Students swap the rover's battery packs by hand. This is a pack's outer shell, and it also hangs the 3.5 kg pack on the body's side wall. Knocks reach 2.4 g.

Measure from the wall's face and from the line between two studs, 274 mm apart. Each stud has a 7 mm neck, 2 mm long, and an 11 mm head. The wall ends 62 mm below that line. The rover's deck overhangs the pack, 99 mm above the line.

The battery, 181 × 77 × 167 mm, stands with its base 126.5 mm below the line; a fuse above it reaches 69 mm over the line. Its tray is 247 mm wide and takes two rivets at each end, 22 and 64 mm from the wall and 111 mm below the line. Two latches at each end pull it outward along the wall and slightly towards the wall, with 65 N each, 32 mm above and below the line; their keepers need rivets 19 and 27 mm from the wall. An M12 cable gland goes in the left end. Two a year.

A shell this size at two a year suits laser-cut sheet with four folds. I use 1.5 mm 5052, which bends without cracking at a 1.5 mm inner radius. Top and bottom stay open, as the tray carries the battery. Once the pack is off the rover, the open top would leave bare terminals in reach, and they lie ahead of the fuse: a dropped tool could short them. I therefore ask the designer of the pack's wiring for an insulating rubber boot on each of the two M5 terminals, 16 mm wide and 10 mm high, threaded onto the lead before its ring is crimped so that it can't get lost. It covers the ring and the screw's head, together 6 mm high, and ends 40 mm below the shell's rim, so the shell needs no lid. No pack goes to students without both boots.

The box is 250 mm long, 85 mm deep and 219 mm high, so the tray slides in and the fuse has room above. A 21 mm flange at each end lies on the wall and carries a keyhole. The flanges stop 58 mm below the studs, just above the wall's lower edge.

Each keyhole has a 12 mm round opening 7 mm below a 7.8 mm slot. The pack therefore has to be lifted 7 mm before it comes off, and a knock outward can't free it. Lifted, its top is 98 mm over the line, 1 mm under the deck. The slots are offset 0.4 mm so that the latches draw their inner edges against the studs and stop rattle. At 2.4 g each stud carries about 41 N of weight, and up to 130 N sideways from the two latches at its end, so about 136 N together. The round neck meets the slot's straight inner edge only on a line, so the edge beds in there: 5052-H32 yields at about 190 MPa, and on 1.5 mm sheet 130 N then need a strip 0.5 mm wide. That dent is under 0.01 mm deep and does no harm.

The model, in CadQuery:

```python
"""Side cover. The wall's face is at Y = 0, with the pack on its -Y side; Z points up, and the line between the studs is at Z = 193."""

import cadquery as cq

RIVET_HOLE = 3.1
BODY_BOTTOM = 131
FLOOR_T = 4
FLOOR_H = BODY_BOTTOM + FLOOR_T
PACK_L = 250
PACK_D = 85
PACK_BOTTOM = 65
PACK_TOP = 284
PACK_T = 1.5
PACK_FLANGE, PACK_STUD_X, PACK_STUD_H = 21, 137, 193
LATCH_HS = (161, 225)
KEEPER_RIVET_YS = (-19, -27)
TRAY_RIVET_YS = (-22, -64)
TRAY_RIVET_H = 82
STUD_NECK = (7, 2)
KEYHOLE_D, KEYHOLE_W, KEYHOLE_LIFT, KEYHOLE_CORNER = 12, 7.8, 7, 3
PACK_GLAND = (-38, 256)
GLAND_PLAY = 0.3
LATCH_RIVETS = [(y, h) for h in LATCH_HS for y in KEEPER_RIVET_YS]
TRAY_RIVETS = [(y, TRAY_RIVET_H) for y in TRAY_RIVET_YS]


def bends(*corners):
    """Picks the upright edges at these corners, on both sides of the cover."""
    return lambda edge: any(
        abs(abs(edge.Center().x) - x) < 0.01 and abs(edge.Center().y - y) < 0.01 for x, y in corners
    )


half, tip = PACK_L / 2, PACK_L / 2 + PACK_FLANGE
inner = half - PACK_T
corners = [
    (-tip, -PACK_T), (-half, -PACK_T), (-half, -PACK_D), (half, -PACK_D), (half, -PACK_T), (tip, -PACK_T),
    (tip, 0), (inner, 0), (inner, PACK_T - PACK_D), (-inner, PACK_T - PACK_D), (-inner, 0), (-tip, 0),
]
cover = (
    cq.Workplane("XY", origin=(0, 0, PACK_BOTTOM))
    .polyline(corners)
    .close()
    .extrude(PACK_TOP - PACK_BOTTOM)
    .edges("|Z")
    .filter(bends((half, -PACK_T), (inner, PACK_T - PACK_D)))
    .fillet(PACK_T)
    .edges("|Z")
    .filter(bends((inner, 0), (half, -PACK_D)))
    .fillet(2 * PACK_T)
)

# the flanges stop 4 mm above the wall's lower edge
cover = cover.cut(
    cq.Workplane("XY", origin=(0, -1.5 * PACK_T, PACK_BOTTOM))
    .rect(2 * tip, 3 * PACK_T)
    .extrude(FLOOR_H - PACK_BOTTOM)
)

# Keyholes: the pack hangs behind the studs' heads until it is lifted, and the latches draw each slot's inner edge against its stud.
for side in (-1, 1):
    stud = cq.Workplane("XZ", origin=(side * PACK_STUD_X, 0, PACK_STUD_H))
    slot = (
        stud.moveTo(side * (KEYHOLE_W - STUD_NECK[0]) / 2, (STUD_NECK[0] - KEYHOLE_D) / 2)
        .rect(KEYHOLE_W, KEYHOLE_D)
        .extrude(PACK_T)
        .edges("|Y")
        .fillet(KEYHOLE_CORNER)
    )
    entry = stud.moveTo(0, -KEYHOLE_LIFT).circle(KEYHOLE_D / 2).extrude(PACK_T)
    cover = cover.cut(slot).cut(entry)

rivets = (
    cq.Workplane("YZ")
    .pushPoints(TRAY_RIVETS + LATCH_RIVETS)
    .circle(RIVET_HOLE / 2)
    .extrude(tip, both=True)
)
gland = (
    cq.Workplane("YZ", origin=(-half, 0, 0))
    .moveTo(*PACK_GLAND)
    .circle((12 + GLAND_PLAY) / 2)
    .extrude(PACK_T)
)

result = cover.cut(rivets).cut(gland)
```
